- Keeps leaves, lumps and can seals out of a sprayer's tank while it is filled.
- Hangs in a filler neck with a 62 mm bore. At the top of the neck is a recess, 65 mm wide and 1.7 mm deep; nothing may stand above it, as the cap seals on the rim around it.
- The tank below leaves about 70 mm of depth.
- Besides the neck, air can leave the tank only by its vent, through two ports 2 mm wide.
- 10 L must run through in under 2 minutes, poured from a can.
- A finer strainer follows at the tank's outlet, so this one needs to stop only what is larger than about 3 mm.
- It is lifted out, knocked clean and put back by hand. Pesticide and liquid fertiliser.
- 400 a year.

Flow decides the holes. I put 49 of them, 2.5 mm wide, in the floor, in three rings round a middle one: 240 mm² in all. With the basket full, 45 mm of liquid drives about 0.14 L/s through them (240 mm² x 0.94 m/s x 0.6), so 10 L would take some 75 s if the tank's air could leave freely. The depth is therefore useful: it makes the head and takes in a splash from the can.

The air needs a way out of its own: the liquid covers every hole, and a whole rim would shut the neck, which leaves only the vent. At 0.08 L/s the holes would already take 16 mm of the head and the vent's ports 28 mm, so 10 L would take 125 s or more and miss the 2 minutes. The rim therefore has four notches, each 12 mm wide and cut back to the basket's wall; they open 24 mm² onto the 0.5 mm gap beside the bore, too narrow for lumps. At 0.13 L/s the holes then take 40 mm of the head and the notches 5 mm, so 10 L takes some 80 s. The liquid should stay a little below the brim, as it shuts the notches where it runs over; with only 30 mm in the basket, 10 L still takes some 95 s.

The basket is 61 mm across at the mouth, to clear the bore, and tapers by 3 degrees so that it slides off the mould's core. All holes are in the floor, parallel to the mould's opening, so plain pins form them; holes in the side would need slides.

The floor is 1.5 mm thick and the side 1.6 mm. The rim is 64.4 mm across and 1.5 mm thick, so it drops into the recess and stays 0.2 mm below the top.

Polypropylene resists the chemicals and survives being knocked against a post. Moulding saves drilling 49 holes in every piece.

CAD program (build123d, mm):

```python
"""Fill screen."""

import math
from build123d import *

NECK_BORE = 62
SCREEN_SEAT = (65, 1.7)
SCREEN_T, SCREEN_H, SCREEN_HOLE = 1.5, 45, 2.5
RIM_NOTCHES, RIM_NOTCH_W = 4, 12  # the tank's air leaves through them while liquid covers the holes


def tan(angle):
    return math.tan(math.radians(angle))


def polar(radius, angle, side=0):
    """The place at that radius along a ray, and so far to the left of it."""
    c, s = math.cos(math.radians(angle)), math.sin(math.radians(angle))
    return (radius * c - side * s, radius * s + side * c)


def circle_of(diameter, count=4, start=45):
    return [polar(diameter / 2, start + k * 360 / count) for k in range(count)]


def half_section(points):
    """(radius, z) points as a face to revolve about z."""
    with BuildSketch(Plane.XZ) as section:
        Polygon(*points, align=None)
    return section.sketch


def level_edges(part, z):
    return [e for e in part.edges() if all(abs((e @ t).Z - z) < 1e-3 for t in (0, 0.37, 1))]


def round_edges(part, diameter):
    return part.edges().filter_by(GeomType.CIRCLE).filter_by(lambda e: abs(e.radius - diameter / 2) < 1e-3)


SCREEN_HOLES = [(0, 0)] + [p for ring in (1, 2, 3) for p in circle_of(16 * ring, 8 * ring)]

mouth = NECK_BORE / 2 - 0.5
floor, rim = mouth - SCREEN_H * tan(3), SCREEN_SEAT[0] / 2 - 0.3
with BuildPart() as screen:
    revolve(half_section([(0, -SCREEN_H), (floor, -SCREEN_H), (mouth, 0), (rim, 0), (rim, SCREEN_T), (mouth - SCREEN_T, SCREEN_T), (floor - SCREEN_T, SCREEN_T - SCREEN_H), (0, SCREEN_T - SCREEN_H)]), Axis.Z)
    fillet(level_edges(screen, SCREEN_T - SCREEN_H) + list(round_edges(screen, 2 * mouth)), 0.4)
    with Locations(*SCREEN_HOLES):
        Hole(SCREEN_HOLE / 2)
    with BuildSketch():
        with PolarLocations(rim, RIM_NOTCHES, 45):
            Rectangle(RIM_NOTCH_W, RIM_NOTCH_W)
        Circle(mouth, mode=Mode.SUBTRACT)
    extrude(amount=2 * SCREEN_T, both=True, mode=Mode.SUBTRACT)  # also clears the fillet under the rim, which would all but shut the gap

result = screen.part
```
